The fixed foot of a robot's waist, axis J1. Datum: middle of its underside, z up, y rearward. The pedestal below has four M16 threads on a 260 mm square and 12 mm pins at (±98, −134); its top ends at y 426. The waist reducer's output stands at z 110: spigot 150, nine M10 on a 120 circle, the first at 0°, an 8 mm dowel on it at 20°, a grease way at (−67, 0). A tube of 46 mm bore stands in it, with a flange 62 across and 4 thick just below z 110; it takes the leads and a 22 mm dress sleeve of hoses that comes up from the pedestal. The reducer's case turns, 182 across above z 116, 222 above z 138; so does the turret, above z 168.5. A 20 mm pin under the turret, at radius 123 and down to z 118, starts in front. Stop it just past 170° either way; it presses with up to 41 kN. At the rear, a 200 x 120 connector plate on six M4 (x 0, ±91; z 15, 119) feeds seven leads in. Tipping moment 2.2 kN m; 300 yearly.

A drum, a flange and a lead box in one piece suit a sand casting with one core, milled in two set-ups. The stop picks the metal. A block stands at the rear, 18 mm wide, 39 long up to the drum wall and 22 above the deck. With 41 kN on its top edge, the root sees 41,000 × 22 / (39 × 19.4² / 6) = 370 MPa, leaving out the help of the drum wall that it runs into. Grey iron of 250 MPa would crack. Ductile iron can yield a little, and R3 rounds the roots. Half the block and half the pin make 19 mm, so they meet at 180 − asin(19/123) = 171°.

The flange is 300 mm square and 24 thick. The drum is about 290 across and 166 high, with walls of 8 to 12 mm. A 28 mm deck carries the reducer, in a seat milled 4 deep. Behind, a box 212 wide and 134 high runs to y 386 and gives the leads room to lie in loops.

CAD program (CadQuery, mm):

```python
"""Base."""

import cadquery as cq

PITCH = {3: 0.5, 4: 0.7, 5: 0.8, 6: 1.0, 8: 1.25, 10: 1.5, 12: 1.75, 16: 2.0}
TAP_DRILL = {3: 2.5, 4: 3.3, 5: 4.2, 6: 5.0, 8: 6.8, 10: 8.5, 12: 10.2, 16: 14.0}
CLEARANCE = {3: 3.4, 4: 4.5, 5: 5.5, 6: 6.6, 8: 9, 10: 11, 12: 13.5, 16: 18}
COUNTERBORE = {3: 6.5, 4: 8, 5: 10, 6: 11, 8: 15, 10: 18, 12: 20, 16: 26}
STOCK = 3  # left on a casting where it is machined
LEAD = 0.5  # lead-in chamfer of seats and spigots
LIGHT_PRESS = 0.02  # interference of the dowel in cast iron


def outline(x0, x1, y0, y1, r, z):
    """A rectangle with rounded corners at that height."""
    return (
        cq.Workplane(origin=(0, 0, z))
        .moveTo(x0 + r, y0)
        .lineTo(x1 - r, y0)
        .tangentArcPoint((x1, y0 + r), relative=False)
        .lineTo(x1, y1 - r)
        .tangentArcPoint((x1 - r, y1), relative=False)
        .lineTo(x0 + r, y1)
        .tangentArcPoint((x0, y1 - r), relative=False)
        .lineTo(x0, y0 + r)
        .tangentArcPoint((x0 + r, y0), relative=False)
        .wire()
        .val()
    )


def slab(x0, x1, y0, y1, r, *levels):
    """A solid with draft through the rounded rectangle at each (height, growth)."""
    wires = [outline(x0 - g, x1 + g, y0 - g, y1 + g, r + g, z) for z, g in levels]
    return cq.Workplane(obj=cq.Solid.makeLoft(wires, True))


def turned(profile):
    """The solid of revolution of (diameter, height) corners about Z."""
    points = [(d / 2, z) for d, z in profile]
    return cq.Workplane("XZ").polyline(points).close().revolve(360, (0, 0, 0), (0, 1, 0))


def blended(body, boss, radius):
    """The body with this boss, rounded into it as a pattern maker does."""
    skins = [cq.Compound.makeCompound(s.val().Faces()) for s in (boss, body)]

    def on_seam(edge):
        middle = cq.Vertex.makeVertex(*edge.positionAt(0.5).toTuple())
        return all(skin.distance(middle) < 1e-3 for skin in skins)

    return body.union(boss).edges().filter(on_seam).fillet(radius)


def drill(mouths, d, depth, thread=0, tapped=0):
    """Cutters for equal blind holes that start at these points of a workplane and go down from it."""
    mouth = [(thread, 0), (thread, -tapped), (d, -tapped)] if thread else [(d, 0)]
    tool = turned([(0, 0), *mouth, (d, -depth), (0, -depth - 0.3 * d)]).val()
    return mouths.eachpoint(lambda loc: tool.moved(loc), True)


def tap(mouths, size, depth):
    return drill(mouths, TAP_DRILL[size], depth + 3 * PITCH[size], size, depth)


REDUCER_BOSS = 150
REDUCER_SCREWS, REDUCER_CIRCLE = 9, 120
REDUCER_DOWEL, REDUCER_DOWEL_ANGLE = 8, 20
REDUCER_PORT = 67  # radius, toward -x, of the grease way through the output
GREASE_WAY = 4.2
BASE_DOWELS = [(-98, -134), (98, -134)]
BASE_SQUARE, BASE_PLATE, BASE_D, BASE_H, BASE_WALL = 300, 24, 290, 166, 8
BOX_W, BOX_END, BOX_H = 212, 386, 134  # connector box
DECK = (86, 114)
WAIST_Z = 110  # output face of the J1 reducer
STOP_BLOCK_TOP = 136
STOP_FILLET = 3  # the block is rounded into deck and wall, and the base is of ductile iron, so that the pin yields and the block doesn't crack
WAIST_BORE = 46  # the leads and the dress sleeve pass J1 side by side

half, box, rim = BASE_SQUARE / 2, BOX_W / 2, BASE_H + STOCK

# casting
base = turned([(0, 0), (BASE_D + 5, 0), (BASE_D - 2, rim), (0, rim)])
base = blended(base, slab(-box, box, 40, BOX_END + 1.5, 10, (-STOCK, 3), (BOX_H - 4, 0), (BOX_H, -4)), 2)
base = blended(base, slab(-half, half, -half, half, 12, (-STOCK, 0.7), (BASE_PLATE - 2, 0), (BASE_PLATE, -2)), 3)
base = base.union(slab(-box - 9, box + 9, 100, BOX_END - 8, 8, (-STOCK, 0.5), (14, 0), (16, -2)))
for y in (-34, 34):  # ribs down both sides
    base = base.union(slab(-147, 147, y - 7, y + 7, 4, (10, 2.7), (BASE_H - 8, 0), (BASE_H - 5, -3)))
base = base.union(slab(-9, 9, -147.5, -130, 3, (10, 1.2 + 1.5), (BASE_H + 1.5, 0)))  # zero mark
base = base.union(slab(25, 138, -half - 2, -140, 3, (-STOCK, 0.6), (BASE_PLATE - 5, 0)))  # locating edge
base = base.cut(
    turned([(0, DECK[1]), (BASE_D - 2 * BASE_WALL - 5, DECK[1]), (BASE_D - 2 * BASE_WALL - 1.5, rim + 1), (0, rim + 1)])
    .faces("<Z")
    .edges()
    .fillet(4)
)
base = blended(base, slab(-9, 9, 96, 138, 3, (DECK[1] - 2, 0.7), (STOP_BLOCK_TOP, 0)), STOP_FILLET)

# cores: drum, connector box, the way between them, and the box's window
inner = box - BASE_WALL
base = (
    base.cut(turned([(0, -10), (BASE_D - 18, -10), (BASE_D - 22, DECK[0]), (0, DECK[0])]).faces(">Z").edges().fillet(8))
    .cut(slab(-inner, inner, 146, BOX_END - 16, 8, (-10, 0), (BOX_H - 14, -2), (BOX_H - 8, -7)))
    .cut(cq.Workplane(origin=(0, 130, 30)).box(120, 80, 80).edges("|Y").fillet(8))
    .cut(cq.Workplane(origin=(0, BOX_END - 5, 67)).box(164, 50, 86).edges("|Y").fillet(8))
)

# machined faces: bottom, top and the end of the connector box
base = base.intersect(
    cq.Workplane(origin=(0, BOX_END - 300, 0)).box(400, 600, BASE_H, centered=(True, True, False))
)

# seats of the J1 reducer
base = base.cut(
    turned(
        [
            (0, DECK[1]),
            (REDUCER_BOSS + 2 * LEAD, DECK[1]),
            (REDUCER_BOSS, DECK[1] - LEAD),
            (REDUCER_BOSS, WAIST_Z),
            (62, WAIST_Z),
            (62, WAIST_Z - 4),
            (WAIST_BORE, WAIST_Z - 4),
            (WAIST_BORE, DECK[0] - 1),
            (0, DECK[0] - 1),
        ]
    )
)

# drain the deck and hold the casting on the fixture
base = (
    base.copyWorkplane(cq.Workplane(origin=(0, 0, DECK[1])))
    .polarArray(236 / 2, 45, 360, 4)
    .hole(6.6, DECK[1] - DECK[0])
)

# hold-down bolts and dowels
base = (
    base.copyWorkplane(cq.Workplane(origin=(0, 0, 25)))
    .rarray(260, 260, 2, 2)
    .cboreHole(CLEARANCE[16], COUNTERBORE[16], 5, 25)
)
base = base.copyWorkplane(cq.Workplane(origin=(0, 0, BASE_PLATE))).pushPoints(BASE_DOWELS).hole(12, BASE_PLATE)

# screws into the reducer, from below
base = (
    base.copyWorkplane(cq.Workplane(cq.Plane((0, 0, 85), (1, 0, 0), (0, 0, -1))))
    .polarArray(REDUCER_CIRCLE / 2, 0, 360, REDUCER_SCREWS)
    .cboreHole(CLEARANCE[10], COUNTERBORE[10], 4, WAIST_Z - 85)
)

# half of the dowel is pressed into the base, and half slides into the output
base = base.cut(
    drill(
        cq.Workplane(origin=(0, 0, WAIST_Z)).polarArray(REDUCER_CIRCLE / 2, REDUCER_DOWEL_ANGLE, 360, 1),
        REDUCER_DOWEL - LIGHT_PRESS,
        1.25 * REDUCER_DOWEL + 1.5,
    )
)

# J1 is greased from under its reducer and vents on top
base = base.cut(drill(cq.Workplane("ZY", origin=(-145.5, 0, 99)), TAP_DRILL[10], 80, 10, 20))
base = base.cut(drill(cq.Workplane(origin=(-REDUCER_PORT, 0, WAIST_Z)), GREASE_WAY, 11))

# index hole: a gauge with two pins enters both sides of the seam when the axis stands at zero
base = base.cut(drill(cq.Workplane("XZ", origin=(0, -147.8, 156)), 3, 3))

# panel screws
base = base.cut(tap(cq.Workplane("ZX", origin=(0, BOX_END, 67)).rarray(104, 91, 2, 3), 4, 9))

# earth screw, inside the connector box
base = base.cut(tap(cq.Workplane("ZX", origin=(0, 147.8, 98)), 5, 11))

result = base
```
